Two carbon brushes carry welding current off a positioner's slowly turning hub. Each needs a holder that guides it and its spring: 240 holders a year.

Heights are from the top of the copper bar it stands on:

- Bar: 6 mm thick, hole 11 mm. Below it come the braid's 2.5 mm lug and an M10 nut, 8.4 high.
- Brush: 36 mm diameter, 52 long. Its top runs on the hub at 103 mm. It may wear by 20 mm.
- Spring: 26 mm outside, 52 long when fitted, seated at 5 mm. Its upper end sits in a pocket 6 mm deep in the brush.
- Braid: 8 mm thick, leaving the brush's side 14 mm above its lower end. It must follow the wear, and the brush must not turn.
- From 20 to 40 mm the holder passes an opening that leaves 28 mm radius, but reaches 66 mm from the holder's axis on the braid's side, where the braid goes down to its lug.

Each brush carries 250 A through its braid while welding, at 60% duty. Expect conductive dust.

The brush wants a smooth, rust-free guide as long as possible. I turn a cup and its stud in one piece from C360 brass bar, which cuts cleanly and conducts.

The bore is 36.2 mm, 0.2 mm over the brush. The cup is 98 mm high and ends 5 mm below the hub's track. A new brush is guided over 47 mm, and over 27 mm when fully worn. Outside it measures 44 mm, which leaves 3.9 mm of wall and 6 mm of air in the opening. The floor is 5 mm thick, as the spring's seat requires.

A 12 mm slot, milled 48 mm down from the rim, lets the braid out. The braid starts 33 mm below the rim and climbs to 13 mm as the brush wears. Lying in the slot, it also keeps the brush from turning.

The M10 stud is 20 mm long: bar, lug and nut take 16.9 mm.

CAD program (OpenSCAD, mm):

```openscad
// Brush holder.
// The braid runs in the slot at +x, and keeps the brush from turning.

$fn = 96;
eps = 0.01;

TOP_Z = 893;
TOP_T = 20;
UNDER_Z = TOP_Z - TOP_T;
RING_H = 70;
RING_SINK = 2;
RING_Z = TOP_Z - RING_SINK;
HUB_SPIGOT_H = 5;
HUB_Z = RING_Z + RING_H;
INSULATOR_H = 20;
HOLDER_D = 44;
HOLDER_GAP = 5;
HOLDER_FLOOR = 5;
HOLDER_STUD_L = 20;
BRAID_SLOT_W = 12;
BRAID_SLOT_L = 48;
BRUSH_D = 36;
BAR_Z = UNDER_Z - INSULATOR_H;
HOLDER_H = HUB_Z - HUB_SPIGOT_H - HOLDER_GAP - BAR_Z;

HOLDER_BORE = BRUSH_D + 0.2;
HOLDER = [
    [4, -HOLDER_STUD_L],
    [5, 1 - HOLDER_STUD_L],
    [5, 0],
    [HOLDER_D / 2, 0],
    [HOLDER_D / 2, HOLDER_H]
];

// Revolves a list of [radius, z] about z, closed along the axis.
module solid_of(profile) {
    rotate_extrude()
        polygon(concat(
            [[0, profile[0][1]]],
            profile,
            [[0, profile[len(profile) - 1][1]]]
        ));
}

module slot(length, width) {
    hull()
        for (side = [-1, 1])
            translate([0, side * (length - width) / 2])
                circle(d = width);
}

module brush_holder() {
    difference() {
        solid_of(HOLDER);

        translate([0, 0, HOLDER_FLOOR])
            cylinder(d = HOLDER_BORE, h = HOLDER_H - HOLDER_FLOOR + eps);

        translate([0, 0, HOLDER_H])
            rotate([90, 0, 90])
                linear_extrude(HOLDER_D)
                    slot(2 * BRAID_SLOT_L, BRAID_SLOT_W);
    }
}

brush_holder();
```
